Please design the inner arm tube that carries both a satellite antenna and a radio antenna; we need 200 a year. Distances count outward from its inner end.

A root socket of 54.2 mm bore holds it from 0 to 70, with an M5 locating screw at 25 from the left, looking outward. A ring node of 54.4 mm bore sits at 148 to 207. The fold casting, 54.2 mm bore, begins at 368 and has its shoulder at 419; M4 locating screws enter it from both sides at 393.

The satellite antenna's mast sits on a band of 54.3 mm bore from 260 to 292. Its lead enters from above at 276 through a grommet for a 10 mm hole. The radio antenna's 8 mm stem enters from below at 357. Arm leads with 12 mm plugs are drawn through the inside.

The rotor pulls up with 390 N at 1000 from the inner end. It works outdoors, in rain and ash.

The worst moment is at the socket's mouth: 390 N × 0.93 m = 363 N m. Drawn 7075-T6 tube of 54 × 1.5 mm has a section modulus of 3160 mm³, so it sees 115 MPa of a yield near 500.

The antenna holes matter more, because they lie in the top and bottom, where bending is greatest. At the upper one the moment is 282 N m, or 89 MPa; three times that at the hole's edge is 268 MPa. The lower one comes to about 240. Both hold, so the wall stays even and needs no patch.

Each antenna hole goes through one wall only: 10 mm above, 8.2 mm below. The locating holes lie at the sides, near the neutral axis: 5.2 mm in one wall at 25, and 4.2 mm in both at 393.

The tube is sawn to 419 mm, drilled in a jig, and anodised. The 51 mm bore passes the plugs.

The model, in FreeCAD:

```python
"""Mast radio tube. Inner tube of the front arm that carries both."""

import FreeCAD as App
import Part
from FreeCAD import Vector

SIDES = (1, -1)
TUBE_D = 54
TUBE_WALL = 1.5
ROOT_R, FOLD_R, MAST_R, STUB_R = 300, 763, 576, 657
MAST_HOLE = 10
STUB_HOLE = 8.2
LOCATOR_HOLE = 4.2
ROOT_LOCATOR = 25
FOLD_IN_STOP = 44
FOLD_LOCATORS = {-1: -70, 1: 45}


def rod(d, start, end):
    """A round boss or hole between two points."""
    way = end - start
    return Part.makeCylinder(d / 2, way.Length, start, way)


def tube(d, wall, length, cross_holes=()):
    """A length of tube along X; cross_holes are (x, direction, diameter), each through one wall."""
    start, end = Vector(0, 0, 0), Vector(length, 0, 0)
    piece = rod(d, start, end).cut(rod(d - 2 * wall, start, end))
    for x, way, size in cross_holes:
        axis = Vector(x, 0, 0)
        piece = piece.cut(rod(size, axis, axis + Vector(way) * d))
    return piece


def through(x, way, d):
    """A cross hole through both walls of a tube."""
    return [(x, Vector(way) * side, d) for side in SIDES]


INNER_L = FOLD_R - FOLD_IN_STOP - ROOT_R
INNER_HOLES = [(ROOT_LOCATOR, (0, 1, 0), 5.2), *through(FOLD_R + FOLD_LOCATORS[-1] - ROOT_R, (0, 1, 0), LOCATOR_HOLE)]
FOR_MAST, FOR_STUB = (MAST_R - ROOT_R, (0, 0, 1), MAST_HOLE), (STUB_R - ROOT_R, (0, 0, -1), STUB_HOLE)  # only in the tubes that carry that antenna

result = tube(TUBE_D, TUBE_WALL, INNER_L, INNER_HOLES + [FOR_MAST, FOR_STUB])
Part.show(result)
```
